A toy-like classroom robot runs on two driven wheels. This part is the wheel's body, between axle, tyre and a decorative trim. It should look like a vehicle's wheel.

Positions run outward from the tyre's inner edge.
- Axle: 2.5 mm steel. A shoulder at 4 mm steps it down to 2 mm, with a 2.1 mm knurl, ending at 11 mm. It is pressed in from the inner side.
- Tyre: rubber, 47.2 mm bore, to be stretched on by about 2%. Its lip covers the outer face from 16.5 mm, in to 35.2 mm diameter.
- Trim: chromed ABS, 35 mm across, with a disc that seats at 12.3 mm. Five 1.3 mm pegs, 2.2 mm long, stand on an 8 mm radius. It is bonded in.
- Load: 5 N on the tyre, and 60 N mm from a stalled drive.
- 3,000 a year.

ABS bonds well to the ABS trim and moulds cleanly in thin walls. Its weakness is cracking under lasting stretch, and that settles the hub. The bore is 1.97 mm, barely under the 2 mm axle, and the 2.1 mm knurl bites in for the torque. At stall that is 60 N mm on a 1 mm radius over about 40 mm², or 1.5 MPa.

The bore starts wide and narrows to 2.56 mm, which guides the axle in straight. A step at 4 mm stops its shoulder.

The drum is 48.1 mm across at the open edge, which stretches the tyre by 1.9%. Drum, face and web are 1.3 mm thick and turn their corners at an even thickness. Five scalloped ribs join hub and drum, with windows in the web between them. The trim's recess has 0.12 mm of play per side and centres it. The pegs only set its angle, in 1.6 mm holes in bosses on the ribs, with room for adhesive.

The model, in build123d:

```python
"""Rim."""

import math
from build123d import *

WHEEL_D, WHEEL_W = 52, 18
TYRE_T = 2.4
SIDEWALL_T = 1.5
RIM_WALL, RIM_STRETCH, DRAFT = 1.3, 0.45, 0.7
RIM_INSIDE_R, RIB_ROOT_R = 0.65, 0.35  # the rim's walls turn their corners at an even thickness
WEB_Z = 11
HUB_D, HUB_OUT = 6, 5
HUB_MOUTH_D, HUB_GUIDE_D, GRIP_Z = 2.8, 2.56, 4  # the axle's shoulder stops on a step in the bore
HUB_BORE = 1.97
RIB_T, RIB_TIP_T, RIB_Z, RIB_SCALLOP = 1.35, 1.05, 1.5, 4.5
SPOKE_PAIRS = 5
WINDOW_IN, WINDOW_OUT, WINDOW_R, ARM_W = 5.5, 16.5, 1, 3.2
TRIM_D = 35
TRIM_PLAY = 0.12
TRIM_PARTING = 17.2
PEG_R = 8
PEG_LEAD = 0.25
PEG_HOLE_D, PEG_HOLE_DEPTH, PEG_BOSS_L = 1.6, 3, 2.7
RIM_R = WHEEL_D / 2 - TYRE_T + RIM_STRETCH
RIM_TOP = WHEEL_W - SIDEWALL_T
RIM_OUTSIDE_R = RIM_INSIDE_R + RIM_WALL
SEAT_Z = WEB_Z + RIM_WALL
SLOPE = math.tan(math.radians(DRAFT))
LEAD_IN = 0.3
SEAT_SLIP = 2.1


def section(*corners):
    """A half section (radius, height), ready to revolve about Z."""
    with BuildSketch(Plane.XZ) as half:
        with BuildLine():
            Polyline(*corners, close=True)
        make_face()
    return half.sketch


def seat_radius(z):
    """The rim's recess for the trim, which opens outward with the mould's draft."""
    return TRIM_D / 2 + TRIM_PLAY - (TRIM_PARTING - z) * SLOPE


drum, roof, hub = RIM_R - RIM_WALL, RIM_TOP - RIM_WALL, HUB_D / 2
rib_start, rib_end, rib_top = hub - RIM_WALL / 2, drum + RIM_WALL / 3, RIM_TOP - RIM_WALL / 2
with BuildPart() as rim:
    # Scalloped ribs from the hub to the drum
    for pair in range(SPOKE_PAIRS):
        with BuildSketch(Plane.YZ.rotated((0, 0, 360 * pair / SPOKE_PAIRS)).offset(rib_start)):
            Polygon((-RIB_TIP_T / 2, RIB_Z), (RIB_TIP_T / 2, RIB_Z), (RIB_T / 2, rib_top), (-RIB_T / 2, rib_top), align=None)
        extrude(amount=rib_end - rib_start)
    with BuildSketch(Plane.XZ):
        with BuildLine():
            ThreePointArc((hub + 1, RIB_Z), ((hub + drum) / 2, RIB_Z + RIB_SCALLOP), (drum - 1, RIB_Z))
            Line((drum - 1, RIB_Z), (hub + 1, RIB_Z))
        make_face()
    revolve(mode=Mode.SUBTRACT)
    # Drum, face, web and hub, blended into each other and into the ribs
    hub_root, web_edge, shoulder = (hub + (WEB_Z + HUB_OUT) * SLOPE, WEB_Z), (seat_radius(WEB_Z) + RIM_WALL, WEB_Z), (RIM_R - RIM_TOP * SLOPE, RIM_TOP)
    channel = [(seat_radius(roof) + RIM_WALL, roof), (drum - roof * SLOPE, roof)]
    with BuildSketch(Plane.XZ) as half:
        Polygon((0, -HUB_OUT), (hub, -HUB_OUT), hub_root, web_edge, *channel, (drum, 0), (RIM_R, 0), shoulder, (0, RIM_TOP), align=None)
        for corners, radius in (([hub_root, *channel], RIM_INSIDE_R), ([web_edge, shoulder], RIM_OUTSIDE_R)):
            fillet([half.vertices().sort_by_distance(corner)[0] for corner in corners], radius)
    revolve()
    fillet(rim.edges(Select.NEW), RIB_ROOT_R)
    # Recess for the trim; the tyre's lip covers its rounded mouth
    floor, mouth = (seat_radius(SEAT_Z), SEAT_Z), (seat_radius(RIM_TOP), RIM_TOP)
    with BuildSketch(Plane.XZ) as recess:
        Polygon((0, SEAT_Z), floor, mouth, (RIM_R, RIM_TOP), (RIM_R, WHEEL_W), (0, WHEEL_W), align=None)
        for corner, radius in ((floor, RIM_INSIDE_R), (mouth, RIM_OUTSIDE_R)):
            fillet(recess.vertices().sort_by_distance(corner)[0], radius)
    revolve(mode=Mode.SUBTRACT)
    # Windows between the ribs
    with BuildSketch(Plane.XY.offset(WEB_Z)) as windows:
        Circle(WINDOW_OUT)
        Circle(WINDOW_IN, mode=Mode.SUBTRACT)
        with PolarLocations(WINDOW_OUT / 2 + 1, SPOKE_PAIRS):
            Rectangle(WINDOW_OUT, ARM_W, mode=Mode.SUBTRACT)
        fillet(windows.vertices(), WINDOW_R)
    extrude(amount=RIM_WALL, mode=Mode.SUBTRACT)
    # Bosses for the trim's pegs
    with BuildSketch(Plane.XY.offset(WEB_Z)):
        with PolarLocations(PEG_R, SPOKE_PAIRS):
            Circle(ARM_W / 2 - 0.1)
    extrude(amount=-PEG_BOSS_L)
    with Locations((0, 0, SEAT_Z)):
        with PolarLocations(PEG_R, SPOKE_PAIRS):
            CounterSinkHole(PEG_HOLE_D / 2, PEG_HOLE_D / 2 + PEG_LEAD, PEG_HOLE_DEPTH, 90)
    # The bore guides the axle in through a long taper, stops its shoulder on a step, and grips its seat under the web
    revolve(section((0, -HUB_OUT), (HUB_MOUTH_D / 2 + LEAD_IN, -HUB_OUT), (HUB_MOUTH_D / 2, LEAD_IN - HUB_OUT), (HUB_GUIDE_D / 2, GRIP_Z), (SEAT_SLIP / 2, GRIP_Z),
                    (HUB_BORE / 2, GRIP_Z + LEAD_IN), (HUB_BORE / 2, SEAT_Z), (0, SEAT_Z)), mode=Mode.SUBTRACT)

result = rim.part
```
